Two parallel arches form the round top of a cabinet, and three of these pieces hold them apart, at both shoulders and the crown. The arches are 28 mm poles bent to a centre-line radius of 388 mm, in planes 382 mm apart. Measured from the arches' centre, the piece must stay between 374 mm, the inside of the arches, and 397.5 mm, where cane webbing passes over it.

It carries no shelf, only the pushes of handling and the pull of the drying webbing. At the front shoulders nothing covers the joint, so no fixing may show on that arch's outer face. The annual quantity is 1,200, for dry rooms.

The band between arch and webbing is 23.5 mm deep, and a solid 22 mm rattan pole fills it with its inner side flush. It is sawn, coped and drilled in a jig.

A screw through the front arch would leave a visible head. So that the piece fits either way round, each end has a blind 8 mm socket for a dowel and glue. The socket leaves room for 24 mm of dowel and about 1 mm spare for glue.

The cope is a plain 28 mm cylinder, offset 3 mm because the spacer sits inside the arches' centre line. The arch is curved, but across the spacer's half width it leaves a straight line by only 11² / (2 × 388) = 0.16 mm, which glue fills. The horns stop 12 mm short of the arches' axes.

CAD program (CadQuery, mm):

```python
"""Spacer. It lies along y with its middle at the origin; +x points outward, and the arches' centre is at x = -385."""

import cadquery as cq

POLE = 28
SLIM = 22
LEG_X = 388
DEPTH = 382  # between the centres of the arches
MID_Y = DEPTH / 2
SIDE_X = LEG_X - (POLE - SLIM) / 2  # the spacer lies flush with the inside of the arches
CROWN_HORN = 12
SIDES = (-1, 1)
DOWEL_D, DOWEL_L, DOWEL_IN = 8, 40, 16

SPACER_HALF = MID_Y - CROWN_HORN

pole = (
    cq.Workplane("ZX", origin=(0, -SPACER_HALF, 0))
    .circle(SLIM / 2)
    .extrude(2 * SPACER_HALF)
)

# Copes that seat the ends on the arches
side_copes = (
    cq.Workplane("XY")
    .pushPoints([(LEG_X - SIDE_X, s * MID_Y) for s in SIDES])
    .circle(POLE / 2)
    .extrude(20, both=True)
)

# Dowel sockets with a drill point at the bottom
socket_end = MID_Y - (POLE / 2 - 4) - (DOWEL_L - DOWEL_IN + 5)
socket = (
    cq.Workplane("XY")
    .polyline(
        [
            (0, socket_end - 0.3 * DOWEL_D),
            (DOWEL_D / 2, socket_end),
            (DOWEL_D / 2, MID_Y),
            (0, MID_Y),
        ]
    )
    .close()
    .revolve(360, (0, 0, 0), (0, 1, 0))
)

result = pole.cut(side_copes).cut(socket).cut(socket.mirror("XZ"))
```
